Background: a robot's pedestal narrows upward and is closed at the back by two covers. The lower one comes off often, to reach the fuses. This is the upper one, which normally stays on behind a display.

Requirements, with heights from the deck and widths from the middle:
- The lower cover ends at height 277; the pedestal's flanges end at 572.
- The pedestal's outer faces are at ±139 at the lower end and ±98 at the upper. Their flanges are 24 mm deep, with a 4 mm outside bend.
- M3 nuts in the flanges at (±115, 332) and (±84, 552).
- The display's back is 10 mm behind the flanges.
- The lower cover must come off without loosening this one.
- No load but handling; 20 a year.

This is a flat cover with no load, so 1.5 mm aluminium 5052 is enough, laser-cut and painted white. With its screw heads it takes 3.2 of the 10 mm before the display.

The side edges keep 12 mm inside the pedestal's outer faces. There the sheet lies on the flat of the flange, clear of the 4 mm bend, and still overlaps the flange by 12 mm. The panel tapers from 255 mm wide at the bottom to 172 at the top, and is 294 high.

Its lower edge is at 278, which leaves a 1 mm joint above the lower cover. The two do not overlap, so the lower one lifts off by itself. Four 3.4 mm holes fit the nuts. Corners are rounded by 2 mm and the edges broken before painting.

The model, in CadQuery:

```python
"""Rear panel. x counts from the middle and y from the ground; the deck lies at y = 128."""

import math
import cadquery as cq

SKIN = 1.5
CLEAR = {2: 2.4, 2.5: 2.9, 3: 3.4, 4: 4.5, 5: 5.5, 6: 6.6, 8: 9}
CHASSIS_W = 326
PEDESTAL_KINK, PEDESTAL_LEAN, PANEL_TOP, PANEL_INSET = 238, 8, 700, 12
PANEL_SCREW_Z, PANEL_SCREW_IN = (226, 460, 680), 17
SERVICE_TOP = 405


def tan(degrees):
    return math.tan(math.radians(degrees))


def both(x, y):
    return [(-x, y), (x, y)]


def pedestal_x(z):
    return CHASSIS_W / 2 - max(z - PEDESTAL_KINK, 0) * tan(PEDESTAL_LEAN)


PANEL_SCREWS = [(pedestal_x(z) - PANEL_SCREW_IN, z) for z in PANEL_SCREW_Z]


def pedestal_edge(*heights):
    return [(pedestal_x(z) - PANEL_INSET, z) for z in heights]


half = pedestal_edge(SERVICE_TOP + 1, PANEL_TOP)
screws = PANEL_SCREWS[1:]

panel = (
    cq.Workplane("XY")
    .polyline(half + [(-x, z) for x, z in half[::-1]])
    .close()
    .extrude(SKIN)
    .edges("|Z")
    .fillet(2)
    .faces(">Z")
    .workplane(origin=(0, 0, 0))
    .pushPoints([p for screw in screws for p in both(*screw)])
    .hole(CLEAR[3])
)

result = panel
```
